- Rear left corner of a free-standing wooden desk case, 675 mm high, in heated rooms. Heights are from its lower end; insets are from its left and back outer faces.
- Two side rails join the front-facing side: tenons 24 high x 9 thick x 24 long, centred at 22 and 653, 11 in from the left face.
- Two back rails join the right-facing side at the same heights: tenons 24 x 9 x 15, 11 in from the back face.
- A middle back rail, same tenon, is centred at 528.5, 26 in from the back.
- A shelf bearer, same tenon, joins the front-facing side at 285, 25 in from the left.
- Side and back panels have 6 mm edges centred 9.5 in from the outer faces, between heights 35 and 640. They need 10 mm of depth.
- Load: about 250 N down, passed to the lower rails. The post does not reach the floor.
- 120 a year.

250 N is nothing for a post; the joints that meet inside it set its size. I make it of teak, 36 mm square, planed, routed and varnished.

The side-rail mortises are 25 mm deep and the back-rail ones only 16. At the top and bottom, where both meet, that leaves 4.4 mm of wood between them. With 25 mm both ways they would run into each other. Each mortise is 1 mm deeper than its tenon, so the shoulders close and glue has somewhere to go.

Mortises are 9.2 mm wide with the cutter's round ends, for round-edged tenons. They leave 6.4 mm of wood to the outer faces. The panel grooves are 6.2 mm wide and 10 deep on nearly the same line, so they run into the rail mortises and need no squared ends. The middle-rail and bearer mortises sit further in, 7.4 mm or more clear of the panel grooves.

The part in OpenSCAD (millimetres):

```openscad
/*
Left back post.

The left face lies at x = 0, the back face at y = 0 and the lower end at z = 75.
+y points to the front of the case and -x to its right, so REAR here means the front-facing side.
*/

$fn = 96;

POST = 36;
BASE_H = 75;
MID_Z = 614;
DESK_Z = 750;
RAIL_H = 45;
FLAT_T = 24;
FLOOR_Z = BASE_H + RAIL_H;
RUN_Z = MID_Z + FLAT_T / 2;
PANEL_H = DESK_Z - RAIL_H - FLOOR_Z;
FIT = 0.2;
TENON = 9;
CHEEK = 6.5;
GROOVE = 10;
PANEL_T = 6;
SHOULDER = 10;
INNER_SHOULDER = 11;
SIDE_TENON = 24;
CROSS_TENON = 15;
// from an outer face to the middle of mortises and of grooves
LINE = CHEEK + TENON / 2;
PANEL_LINE = CHEEK + PANEL_T / 2;
TENON_W = RAIL_H - SHOULDER - INNER_SHOULDER;
TENON_Z = SHOULDER + TENON_W / 2;
BACK_RAIL_T = 20;
SHELF_Z = 360;
BEARER_T = 22;
// rotations that turn +z out of the face
RIGHT = [0, 90, 0];
REAR = [-90, 0, 0];
eps = 0.01;

// A routed upright slot whose round ends lie beyond the length of what goes in.
module slot(at, out, length, depth, width) {
    translate(at)
        hull()
            for (z = [-length / 2, length / 2])
                translate([0, 0, z])
                    rotate(out)
                        translate([0, 0, -depth])
                            cylinder(h = depth + eps, d = width);
}

// Fits a tenon of these sizes all round.
module mortise(at, out, width, length, thick = TENON) {
    slot(at, out, width - thick, length + 1, thick + FIT);
}

function place(out, line, z) = out == REAR ? [line, POST, z] : [POST, line, z];

module panel_groove(out, tenon) {
    slot(place(out, PANEL_LINE, FLOOR_Z + PANEL_H / 2), out, PANEL_H + 2 * INNER_SHOULDER, GROOVE, PANEL_T + FIT);
    for (z = [BASE_H + TENON_Z, DESK_Z - TENON_Z])
        mortise(place(out, LINE, z), out, TENON_W, tenon);
}

module post_blank() {
    difference() {
        translate([0, 0, BASE_H])
            cube([POST, POST, DESK_Z - BASE_H]);
        panel_groove(REAR, SIDE_TENON);
        mortise([POST - BEARER_T / 2, POST, SHELF_Z], REAR, TENON_W, CROSS_TENON);
    }
}

module right_back_post() {
    difference() {
        post_blank();
        panel_groove(RIGHT, CROSS_TENON);
        mortise([POST, POST - BACK_RAIL_T / 2, RUN_Z - RAIL_H / 2], RIGHT, TENON_W, CROSS_TENON);
    }
}

mirror([1, 0, 0])
    right_back_post();
```
